A portable range target is carried by two tubular handles, one on each side of a stainless frame. This part ties the handles together and steadies two posts behind it.

- The handles' top bars are 22 mm tubes, level and parallel, with axes 434 mm apart. The part joins them at the same height, square to both, by welding.
- Small plates from the posts are welded to it 142 mm to each side of its middle, and are cut to suit it.
- The posts' surfaces begin 23 mm behind its axis.
- Someone may lift the whole unit by its middle: 400 N.
- It lives outdoors, unpainted, in rain and mud.
- 300 are needed a year.

The part has to bridge two round tubes, take a 400 N lift and survive bare outdoors. I use 304 tube, 22 × 1.2 mm, the same diameter as the handles, so each joint is an even saddle.

Between the handles' surfaces the span is 412 mm. Taken as simply supported, the lift gives 400 × 0.412 / 4 = 41 N m. The tube's section modulus is 387 mm³, so the stress is about 107 MPa, roughly half of 304's yield.

The tube is sawn 426 mm long and each end is coped to an 11 mm radius centred on the handle's axis. Because the blank stops 4 mm short of each axis, the cope ends in blunt tips, not knife edges that would burn away in welding.

A 4 mm hole at mid-length lets hot air out while the second end is welded shut. Facing back, level with the tube's axis, it would let rain that gets in stand 7.8 mm deep and never drain, so it is drilled in the underside. There it takes metal from where the lift bends the tube most, and the stress in the section that is left rises to about 130 MPa, still under two thirds of yield. Right at the hole's edge it peaks at about three times the plain tube's 107 MPa, some 320 MPa, so a little metal there yields at the first full lift; 304 is ductile and bears that.

The part in CadQuery (millimetres):

```python
"""Cross tube, drawn about its middle with y upward; the handles run along z, and the posts stand toward -z."""

import cadquery as cq

TUBE_D, TUBE_WALL = 22, 1.2
HANDLE_X = 217
CROSS_L = 426
VENT_D = 4  # lets the tube breathe while it is welded, and drain

tube = (
    cq.Workplane("YZ")
    .circle(TUBE_D / 2)
    .circle(TUBE_D / 2 - TUBE_WALL)
    .extrude(CROSS_L / 2, both=True)
)

# coped to the handles
handles = (
    cq.Workplane("XY")
    .pushPoints([(HANDLE_X, 0), (-HANDLE_X, 0)])
    .circle(TUBE_D / 2)
    .extrude(TUBE_D, both=True)
)
tube = tube.cut(handles)

# in the underside
vent = (
    cq.Workplane("XZ", origin=(0, -TUBE_D / 2, 0))
    .circle(VENT_D / 2)
    .extrude(-4)
)
tube = tube.cut(vent)

result = tube
```
